This part is the fixed plus contact for a battery cell in a small robot, at 4,000 a year. It stands on a 1.6 mm circuit board wall with a 2.0 mm hole on the cell's axis. The cell, 69.5 mm long, ends in a button 7.4 mm across and 1 mm high. A spring on the opposite wall, 88.8 mm away face to face, presses the cell on with about 7 N and works best at 13 to 15 mm length. Up to 3.5 A passes. The outer face of the wall should stay free of projecting metal, and cells are slid in and out many times.

The contact must conduct, take solder and bear sliding cells. Free-cutting brass C360 does all three and is quickly turned. The head keeps the full 6 mm of the bar, so little metal is cut away. At 6 mm it lies wholly on the 7.4 mm button.

The head is 5.4 mm long. That leaves the spring 88.8 - 69.5 - 5.4 = 13.9 mm, the middle of its range. A 0.4 mm chamfer keeps the edge from scraping the cell as it goes in.

The shank is 1.8 mm across and centres the stud in its hole with room for solder. At 1.2 mm long it ends 0.4 mm inside the wall, so nothing projects. The cell's 7 N goes through the flat shoulder into the board, and the solder does not carry it.

The part in build123d (millimetres):

```python
"""Contact stud."""

from build123d import *

STUD_D = 6
STUD_H = 5.4
STUD_SHANK_D = 1.8
STUD_SHANK_L = 1.2
STUD_CHAMFER = 0.4
ON_Z = (Align.CENTER, Align.CENTER, Align.MIN)
UNDER = (Align.CENTER, Align.CENTER, Align.MAX)

with BuildPart() as stud:
    Cylinder(STUD_D / 2, STUD_H, align=ON_Z)
    chamfer(stud.edges().sort_by(Axis.Z)[-1], STUD_CHAMFER)
    Cylinder(STUD_SHANK_D / 2, STUD_SHANK_L, align=UNDER)

result = stud.part
```
